Two brackets, one on each side of a flat lug, carry a thruster on the inside of an HDPE side plate. For one bracket, take as datum the corner where the plate's inner face meets the lug's side, at right angles. Two M4 screws come through the plate 9.5 mm from the lug, one above the other at 15 mm pitch. Their nuts, 8.1 mm across corners, sit on the bracket. Two M4 bolts pass through the lug 14.5 mm from the plate, also 15 mm apart. The lug's root slants by 20° and stands out from its flat side: from 25 mm off the plate level with the middle of the screws, and from 20 mm at 15 mm above it. The thruster pushes with 35 N along a line 52 mm from the middle of the plate screws, so each bracket takes 0.9 N m there. Sea water, and 240 a year.

With two flat faces at right angles and four holes, this is a piece of bent sheet: laser-cut with its holes and folded once. 316 needs no coating in the sea.

The 0.9 N m acts on two plate screws 15 mm apart and pulls one with about 60 N. That bends 15 mm of the foot over 7.5 mm: 450 N mm on 10 mm³, or 45 MPa in 2 mm sheet. Stainless steel bears several times that.

The inside bend radius is 2 mm, equal to the thickness, so the foot is flat from 4 mm on and the nut sits clear of the bend. At 30 mm wide and 18.5 mm deep, the foot also spreads the nuts' pressure over the soft HDPE. The other leg ends 20.5 mm from the plate. Its corners are rounded to 5 mm, so that the upper one clears the lug's slanting root by 0.8 mm; a square one would run 0.6 mm into it.

The part in CadQuery (millimetres):

```python
"""Short angle."""

import cadquery as cq

CLEAR = {2: 2.4, 2.5: 2.9, 3: 3.4, 4: 4.5, 5: 5.5, 6: 6.6}
ANGLE_T, ANGLE_FOOT, ANGLE_WEB, ANGLE_HOLE, ANGLE_BOLT, ANGLE_PITCH = 2, 18.5, 20.5, 9.5, 14.5, 15


def pair(pitch):
    return -pitch / 2, pitch / 2


def angle_rows(rows):
    return [(k - (rows - 1) / 2) * ANGLE_PITCH for k in range(rows)]


def bent_angle(foot, web, width, t, corners):
    """Sheet bent at its own thickness: the foot lies on z = 0 toward +x, the web on x = 0 toward +z."""
    return (
        cq.Workplane("XZ")
        .moveTo(2 * t, 0)
        .lineTo(foot, 0)
        .lineTo(foot, t)
        .lineTo(2 * t, t)
        .tangentArcPoint((t, 2 * t), relative=False)
        .lineTo(t, web)
        .lineTo(0, web)
        .lineTo(0, 2 * t)
        .tangentArcPoint((2 * t, 0), relative=False)
        .close()
        .extrude(width / 2, both=True)
        .edges("|Z and >X")
        .fillet(corners[0])
        .edges("|X and >Z")
        .fillet(corners[1])
    )


ANGLE_CORNERS = (1.5, 5)
rows = 2

angle = bent_angle(ANGLE_FOOT, ANGLE_WEB, rows * ANGLE_PITCH, ANGLE_T, ANGLE_CORNERS)
foot_holes = (
    cq.Workplane("XY")
    .pushPoints([(ANGLE_HOLE, y) for y in angle_rows(rows)])
    .circle(CLEAR[4] / 2)
    .extrude(ANGLE_T)
)
web_holes = (
    cq.Workplane("YZ")
    .pushPoints([(y, ANGLE_BOLT) for y in pair((rows - 1) * ANGLE_PITCH)])
    .circle(CLEAR[4] / 2)
    .extrude(ANGLE_T)
)

result = angle.cut(foot_holes).cut(web_holes)
```
